Please design the shaft end for the undriven side of a dredging auger. It joins the auger's tube to its bearing and passes no torque.

All distances run outward from the tube's end. The tube is S355, 70 mm outside with a 5 mm wall. A stainless seal sleeve with a 42.04 mm bore fills the space from 6 to 20 mm, and needs a face to stand against. A self-aligning bearing, 35 x 72 x 23, sits from 34 to 57 mm, with its inner ring turning with the auger. The hood's side plate begins at 60 mm. The auger's flight goes on after the stub is welded and runs about 18 mm past the tube's end, so up to there nothing may stand proud of the tube's 70 mm.

A stuck head can press on the auger with 7.8 kN while a jammed stone pushes sideways with 3.7, so count on 8.6 kN at this bearing. The auger turns at 60 rpm, either way. We build 40 a year.

Bearing and sleeve fix the outer diameters, so the open question is how to join the tube. I turn the stub in one piece from S355, which welds well to a tube of the same steel.

A plug 59.4 mm across reaches 25 mm into the 60 mm bore and lines the stub up for welding. A 6 mm collar then stops against the tube's end. It is 69 mm across, just under the tube, so the weld runs round the joint, and its outer face is the stop for the sleeve.

That weld needs a groove: two square edges would meet shut, and once the bead is ground flush for the flight, little of the 5 mm wall would be joined. I ask the tube's designer to bevel its end 4 mm deep at 45°, which leaves a 1 mm land to stand against the collar. The collar stays square there as the groove's other side, since a bevel in its own 6 mm would leave only a thin rim beside the sleeve's stop. The filled groove grips the collar over 3.5 mm, and 8.6 kN × 45.5 mm bends it to 35 MPa.

From there to 34 mm the shaft is 42 mm thick. The step down to 35 mm is the bearing's shoulder. The journal is ground 0.012 mm over size, because a ring that turns against its load would creep on a loose seat. It ends at 57 mm, 3 short of the side plate.

At the collar, 8.6 kN × 39.5 mm bends the 42 mm shaft to 47 MPa.

The part in build123d (millimetres):

```python
"""Idle stub."""

from itertools import pairwise
from math import atan2, cos, degrees, dist, radians, sin, tan
from build123d import *

TIGHT = 0.012  # interference of a bearing's ring that turns against its load


def polar(r, angle, centre=(0, 0)):
    return (centre[0] + r * cos(radians(angle)), centre[1] + r * sin(radians(angle)))


def heading(a, b):
    return degrees(atan2(b[1] - a[1], b[0] - a[0]))


HOOD_Y = 303
TUBE_D, TUBE_WALL, TUBE_HALF = 70, 5, 243
AUGER_BEARING = (35, 72, 23)
BEARING_IN = 3
STUB_PLUG = 25
STUB_COLLAR = 6  # square toward the tube, whose end needs a bevel of 4 x 45 degrees for the weld
COLLAR_R = TUBE_D / 2 - 0.5
STUB_SEAT, STUB_END, STUB_R, STUB_JOURNAL = HOOD_Y - BEARING_IN - AUGER_BEARING[2] - TUBE_HALF, HOOD_Y - BEARING_IN - TUBE_HALF, 21, (AUGER_BEARING[0] + TIGHT) / 2
STUB = [(0, -STUB_PLUG), (TUBE_D / 2 - TUBE_WALL - 0.3, -STUB_PLUG, 2), (TUBE_D / 2 - TUBE_WALL - 0.3, 0), (COLLAR_R, 0), (COLLAR_R, STUB_COLLAR, 1), (STUB_R, STUB_COLLAR),
        (STUB_R, STUB_SEAT, 0.5), (STUB_JOURNAL, STUB_SEAT)]
IDLE_STUB = [*STUB, (STUB_JOURNAL, STUB_END, 1), (0, STUB_END)]


def face_of(steps):
    """A face through (start, middle of an arc or None, end) steps, with straight lines between them."""
    edges = []
    for (a, mid, b), (c, _, _) in pairwise([*steps, steps[0]]):
        if mid:
            edges.append(Edge.make_three_point_arc(a, mid, b))
        if dist(b, c) > 1e-4:
            edges.append(Edge.make_line(b, c))
    face = Face(Wire(edges))
    return face if face.normal_at().Z > 0 else -face


def turn_at(a, b, c):
    return (heading(b, c) - heading(a, b) + 180) % 360 - 180


def rounded(points):
    """A polygon of (x, y) or (x, y, corner radius)."""
    steps = []
    for a, b, c in zip([points[-1], *points], points, [*points[1:], points[0]]):
        r, turn, way = (b[2] if len(b) > 2 else 0), turn_at(a, b, c), heading(a, b)
        start, hand = polar(-r * tan(radians(abs(turn) / 2)), way, b), 90 if turn > 0 else -90
        centre = polar(r, way + hand, start)
        steps.append((start, polar(r, way - hand + turn / 2, centre) if r else None, polar(r, way - hand + turn, centre)))
    return face_of(steps)


def chamfered(points):
    out = []
    for a, b, c in zip([points[-1], *points], points, [*points[1:], points[0]]):
        out += [polar(b[2], heading(b, p), b) for p in (a, c)] if len(b) > 2 else [b]
    return out


def half_section(points):
    return Plane.XZ * rounded(chamfered(points))


points = IDLE_STUB

with BuildPart() as piece:
    revolve(half_section(points), Axis.Z)

result = piece.part
```
